- Fixes a small hand-set XY stage to a flat machine face. Datum: plate centre, on the machine face.
- Machine face: M6 tapped holes at (±40, 0) and (±30, ±10).
- On top lies the lower slide's base, covering x ±20 and running along y well past the plate. Three M3 x 8 cap screws come down through it at (15.9, 0) and (-15.9, ±10), and reach 5.3 mm below its underside.
- Fingers turn two locking heads, 13.5 mm across, centred 20 mm above the machine face at x = ±24 to ±29. Nothing should stand up from the plate there.
- The stage's height is limited: 8 mm at most for this part.
- Loads: 20 N at 95.5 mm from the centre along x, and a 30 N pull 70 mm above the machine face; about 4 N m together.
- Indoors, dry, wiped clean. 1,500 a year.

The M6 screws have to sit beside the base with nothing proud under the locking heads, so all six holes are countersunk at 90 degrees, 13.44 mm across. The nearest edge of a countersink is 30 - 6.7 = 23.3 mm from the centre, clear of the base at 20 mm.

The thickness is 6.5 mm. A countersink takes 3.4 mm of it and leaves a 3.1 mm straight land under the head. The M3 screws find their full 5.3 mm of thread without touching the machine.

A length of 98 mm leaves 2.3 mm outside the end countersinks, and 40 mm of width leaves 3.3 mm beside the others. The moment is small for a plate clamped by six M6 screws.

It is milled from 6061-T6 flat bar and black anodised, which keeps it light and easy to wipe. Corners have a 2 mm radius that a cutter leaves easily, and the top edge is broken by 0.5 mm.

The model, in CadQuery:

```python
"""Mounting plate."""

import cadquery as cq

M3 = 3
M6 = 6
CLEAR = {M3: 3.4, M6: 6.6}
SINK = {M3: 6.72, M6: 13.44}
FIX_X, FIX_Y = 10, 15.9
FIX_HOLES = [(0, -FIX_Y), (FIX_X, FIX_Y), (-FIX_X, FIX_Y)]
PLATE_L, PLATE_W, PLATE_T, PLATE_R, PLATE_EDGE = 98, 40, 6.5, 2, 0.5
PLATE_PATTERN = [(30, -10), (40, 0), (30, 10)]
PLATE_HOLES = [(side * x, y) for side in (1, -1) for x, y in PLATE_PATTERN]
PLATE_THREADS = [(-y, x) for x, y in FIX_HOLES]

plate = (
    cq.Workplane("XY")
    .box(PLATE_L, PLATE_W, PLATE_T, centered=(True, True, False))
    .edges("|Z")
    .fillet(PLATE_R)
    .faces(">Z")
    .edges()
    .chamfer(PLATE_EDGE)
    .faces(">Z")
    .workplane(origin=(0, 0, PLATE_T))
    .pushPoints(PLATE_HOLES)  # for ISO 10642 M6
    .cskHole(CLEAR[M6], SINK[M6], 90)
    .faces(">Z")
    .workplane(origin=(0, 0, PLATE_T))
    .pushPoints(PLATE_THREADS)
    .hole(M3)
)

result = plate
```
